Users of a portable roughness tester set the height of its rear leg by hand, then lock it. We need the hand clamp that squeezes the leg's slider against a fixed plate.

Distances run forward from the slider's rear face:

- 0 to 2.5 mm: aluminium slider with an upright slot, 4.5 mm wide and 19.1 mm long. The slot's ends stop against the clamp's shank, which must be 4 mm across there to give 15 mm of travel.
- 2.5 to 11 mm: aluminium plate with an M4 thread right through.
- 11 mm: the plastic case wall, which must not be touched.

The clamp's axis is 14 mm above the work, and fingers must get round it. Behind the slider there is 34 mm of room. Fingers give about 0.2 N m, and may be oily. The slider must hold a 20 N push along its slot at a friction of 0.15; allow for 200 N of clamping. The clamp is slackened at every change of height. We build 3,000 testers a year, with one clamp each.

Fingers alone must produce the clamping force, through an M4 thread. At 0.2 N m that gives roughly 0.2 / (0.25 x 0.004) = 200 N, where 133 N would just hold the 20 N push. It takes 50 N at the rim of an 8 mm grip, which is firm and still to be tested. A larger grip would turn more easily, but this one leaves 10 mm above the work for a fingertip.

I turn it from 8 mm brass bar, which threads cleanly, and nickel plate it against tarnish. The grip is 15 mm long, with 18 straight serrations, 0.9 mm deep, hobbed for oily fingers. The shoulder is 6.2 mm across, the same as the serrations' roots, so its face stays unbroken. It bears on about 5 mm² beside the slot: 200 / 5 = 40 MPa, which the slider's aluminium carries.

The shank is 9 mm long. It puts 6.5 mm into the plate and ends 2 mm short of the case. Its first 1.5 mm is plain, so the slot's ends don't bear on thread alone.

The part in CadQuery (millimetres):

```python
"""Knob. z = 0 is the slider's rear face; z runs backward, so the shank has negative z."""

import cadquery as cq

KNOB_D = 8
KNOB_L = 15
KNOB_TEETH = 18
KNOB_MODULE = KNOB_D / (KNOB_TEETH + 2)  # the straight knurl is hobbed
KNOB_THREAD, KNOB_SHANK_L = 4, 9  # M4


def turned(*points):
    """A solid of revolution about z, from its (r, z) outline."""
    return cq.Workplane("XZ").polyline(points).close().revolve(360, (0, 0, 0), (0, 1, 0))


r, t, depth = KNOB_D / 2, KNOB_THREAD / 2, 2.25 * KNOB_MODULE
knob = turned(
    (0, -KNOB_SHANK_L),
    (t - 0.5, -KNOB_SHANK_L),
    (t, 0.5 - KNOB_SHANK_L),
    (t, 0),
    (r - depth, 0),
    (r, 0.5),
    (r, KNOB_L - 0.5),
    (r - 0.5, KNOB_L),
    (0, KNOB_L),
)

# straight serrations, their flanks running out past the rim
groove = (
    cq.Workplane("XY")
    .polyline([(-depth, -0.18), (depth / 2, -0.66), (depth / 2, 0.66), (-depth, 0.18)])
    .close()
    .extrude(KNOB_L)
    .val()
)
grooves = (
    cq.Workplane("XY")
    .polarArray(r, 180 / KNOB_TEETH, 360, KNOB_TEETH)
    .eachpoint(lambda loc: groove.moved(loc))
)

result = knob.cut(grooves)
```
